Design the housing of a robot vacuum's right wheel arm; a lid closes it outboard. Side view from the axle, in mm:
- Gear pins (2 across) and motor lie on a line rising 10 degrees forward, at 22.4, 42.7 and 57.7. Gear radii at axle and pins: 18.1, 16.6, 12.3.
- Pivot pin, 3 across: 57 ahead, 7.5 below.
- Spring, 13 N rearward: 57 ahead, 31 above.
- Upper stop: 23.5 above the axle.
- Lower stop, a face that looks forward: 35.6 ahead, 27.1 above; met at full drop.
- Switch lever: 3.4 ahead of the pivot, 9.6 below it; pushed at full drop, 26 degrees.

Outboard from the tyre's middle:
- Gears: 13.5 to 22.2.
- Motor face: 11.3; its 6.2 boss and two M3 holes, 17 apart across the line, face outboard.
- Axle, 5 across, in two 685 bearings (5 x 11 x 5); its collar is at -2. The wheel, 70 across and 20 wide, leaves 18 across round them, and 56 across from 3 outboard.
- Pivot eyes: -11.1 and 25.8. Spring: 18.3. Both stops: 11.5 to 13.9.

The tyre carries 17 N, 30 when dropped. 60,000 a year.

One ABS moulding does it all: a 1.8 mm plate with a rim 11.2 mm high, open outboard so that gears and lid go on from one side. The rim clears the gears by at least 0.8 mm.

Both bearings sit in a boss on the plate's inboard side, 15.4 mm across, which fits inside the wheel. Their middles are 10.1 mm apart. The inboard one is only 0.5 mm from the tyre's middle, so it takes the whole wheel load and 5% more, and the axle hardly bends.

The pivot is a tube 33.5 mm long, reaching almost from eye to eye. The pin fits closely only at the ends, in 3.2 mm holes: the tube's last 3 mm inboard, and the lid's hole outboard. Between them the tube is cored to about 4 mm, so it takes both tube and lid to keep the wheel upright. A finger under it pushes the switch when the arm drops.

The spring hooks on a stud 4.4 mm across at its foot. Standing alone, the stud would carry 13 N on a 4.2 mm lever, about 6.5 MPa for life, and ABS creeps. It therefore runs on past the rim, so the lid can bear its end. Its draft brings it to 4.2 mm there, which leaves 0.05 mm a side in the lid's 4.3 mm hole. With a foot of 4.2 mm it would taper to 4.0 mm, and the end would lean 0.15 mm before it is held. A pad over the axle meets the upper stop, and the rounded end of the spring's horn the lower one.

The part in FreeCAD (millimetres):

```python
"""Right gear case. x points forward, y up and z outboard. The axle is at x = -5, y = 35; z = 0 is the plate's inboard face, 11.3 outboard of the tyre's middle."""

import math
import FreeCAD as App
import Part
from FreeCAD import Vector

THIN = 1.8
DRAFT = 0.6
ROOT = 1
CLEAR = 3.3
PILOT_S = 1.75
PRESS = 0.04  # by which a bearing's seat is wider than the bearing at its mouth
AXLE = (-5, 35)
PIVOT = (52, 27.5)
WELL = [(34.5, 99.7), (34.5, 137), (-29, 137), (-29, 122.6), (-49, 122.6), (-49, 99.7)]
WHEEL_STAGES = [(0.5, 12, 48), (0.7, 12, 46), (0.8, 12, 44)]  # module, pinion, wheel
TRAIN_SLOPE = 10
CASE_Y, CASE_DEPTH = 122.3, 11.2  # the gear case's inboard face
CASE_R = (19.6, 13.6)  # inside, round the axle and the motor
GEAR_PIN_Z = (-3.2, 12.8)  # the pins are shut in between case and lid
HORN = (52, 66)
HORN_R = 4.5
STUD_D = 4.4  # at its foot; draft brings it to 4.2 at the lid, whose hole is 4.3
Z_STOP = 58.5
MOTOR_SCREW_R = 8.5  # 370 motor: two M3, 17 apart
THRUST = 0.3  # height of a ring round the gear pin nearer the axle, which keeps that gear's gate off the case


def tan(degrees):
    return math.tan(math.radians(degrees))


def polar(r, degrees, centre=(0, 0)):
    return centre[0] + r * math.cos(math.radians(degrees)), centre[1] + r * math.sin(math.radians(degrees))


def centres(stage):
    return stage[0] * (stage[1] + stage[2]) / 2


GEAR_2 = polar(centres(WHEEL_STAGES[2]), TRAIN_SLOPE, AXLE)
GEAR_1 = polar(centres(WHEEL_STAGES[1]), TRAIN_SLOPE, GEAR_2)
WHEEL_MOTOR = polar(centres(WHEEL_STAGES[0]), TRAIN_SLOPE, GEAR_1)
CASE_EARS = [polar(CASE_R[0] + 2.5, 130, AXLE), polar(CASE_R[0] + 2.5, -105, AXLE), polar(CASE_R[1] + 2.5, 52, WHEEL_MOTOR)]
SIDES = (1, -1)


def strung(circles, z, inset=0.0):
    """The wire at height z that a string makes round circles (x, y, r), taken anticlockwise."""
    circles = [(x, y, r - inset) for x, y, r in circles]
    pairs = list(zip(circles, circles[1:] + circles[:1]))
    leave = [math.degrees(math.atan2(b[1] - a[1], b[0] - a[0]) - math.acos((a[2] - b[2]) / math.dist(a[:2], b[:2]))) for a, b in pairs]
    edges = []
    for k, (a, b) in enumerate(pairs):
        sweep = (leave[k] - leave[k - 1]) % 360
        arc = [Vector(*polar(a[2], leave[k - 1] + sweep * f, a), z) for f in (0, 0.5, 1)]
        edges.append(Part.Arc(*arc).toShape())
        edges.append(Part.LineSegment(Vector(*polar(a[2], leave[k], a), z), Vector(*polar(b[2], leave[k], b), z)).toShape())
    return Part.Wire(edges)


def lobe(circles, z0, z1, draft=DRAFT, inset=0.0):
    """Extrusion from z0 to z1 that narrows toward z1."""
    base = strung(circles, z0, inset)
    if not draft:
        return Part.Face(base).extrude(Vector(0, 0, z1 - z0))
    return Part.makeLoft([base, strung(circles, z1, inset + abs(z1 - z0) * tan(draft))], True, True)


def post(centre, d, z0, z1, draft=DRAFT):
    """A round boss or cored hole, d across at z0."""
    high = abs(z1 - z0)
    return Part.makeCone(d / 2, d / 2 - high * tan(draft), high, Vector(*centre, z0), Vector(0, 0, math.copysign(1, z1 - z0)))


def hole(centre, d, z0, z1):
    return Part.makeCylinder(d / 2, z1 - z0, Vector(*centre, z0))


def seat(centre, d, z0, z1):
    """A bearing's seat: easy at its mouth, tight further in."""
    return post(centre, d + PRESS, z0, z1, 0.75)


def level(edges, z):
    """Those that lie flat at this height."""
    return [e for e in edges if abs(e.CenterOfMass.z - z) < 0.001 and all(abs(v.Z - z) < 0.001 for v in e.Vertexes)]


def case_outline():
    return [(*AXLE, CASE_R[0]), (*WHEEL_MOTOR, CASE_R[1])]


def motor_screws(centre, r, line):
    return [polar(s * r, line + 90, centre) for s in SIDES]


reach = CASE_Y - WELL[0][1] - 0.3  # the pivot tube runs across to the inboard pivot eye
finger = [(*PIVOT, 2), (PIVOT[0], PIVOT[1] - 10.5, 1.7)]

case = lobe(case_outline(), 0, CASE_DEPTH, 1, inset=-2)
stop_y = AXLE[1] + CASE_R[0] + 1
case = case.multiFuse(
    [post(at, 5.2, 0, CASE_DEPTH) for at in CASE_EARS]
    + [
        post(PIVOT, 6.8, 0, CASE_DEPTH),
        lobe([(HORN[0], HORN[1] - 13, 7), (*HORN, HORN_R)], 0, 2.8, 0),  # the spring's horn
        post(HORN, STUD_D, 2, CASE_DEPTH + 1.5),  # its end is borne by the lid
        Part.makeBox(8, Z_STOP - stop_y, 2.8, Vector(AXLE[0] - 4, stop_y, 0)),  # the upper stop
    ]
).removeSplitter()
case = case.cut(lobe(case_outline(), CASE_DEPTH + 1, THIN, 1, inset=-0.2))
case = case.multiFuse([post(at, 5, 0, -4.4, 1) for at in (GEAR_1, GEAR_2)] + [post(AXLE, 15.4, 0, -13.3)]).removeSplitter()

# the rim of the floor inside, and the feet of the three round bosses
feet = [e for e in level(case.Edges, 0) if len(e.Vertexes) == 1]
case = case.makeFillet(ROOT, level(case.Edges, THIN) + feet)

case = case.multiFuse([
    hole(GEAR_2, 4, THIN, THIN + THRUST),
    post(PIVOT, 6.8, 0, -reach),
    lobe(finger, 0, -reach),
    lobe(finger, 0, THIN, 0),
]).removeSplitter()

cuts = [seat(AXLE, 11, THIN, THIN - 5), seat(AXLE, 11, -13.3, -8.3), post(AXLE, 9.5, 0, -9)]  # two 685 bearings
cuts += [hole(PIVOT, 3.2, -reach - 1, 0), post(PIVOT, 4.4, CASE_DEPTH, 3 - reach, 0.52)]
cuts += [hole(at, 1.97, GEAR_PIN_Z[0], 3) for at in (GEAR_1, GEAR_2)]
cuts += [post(at, PILOT_S + 0.05, CASE_DEPTH, -1, 0.52) for at in CASE_EARS]
cuts += [hole(WHEEL_MOTOR, 6.3, -1, 3)]
cuts += [hole(at, CLEAR, -1, 3) for at in motor_screws(WHEEL_MOTOR, MOTOR_SCREW_R, TRAIN_SLOPE)]
for tool in cuts:
    case = case.cut(tool)

result = case
Part.show(result)
```
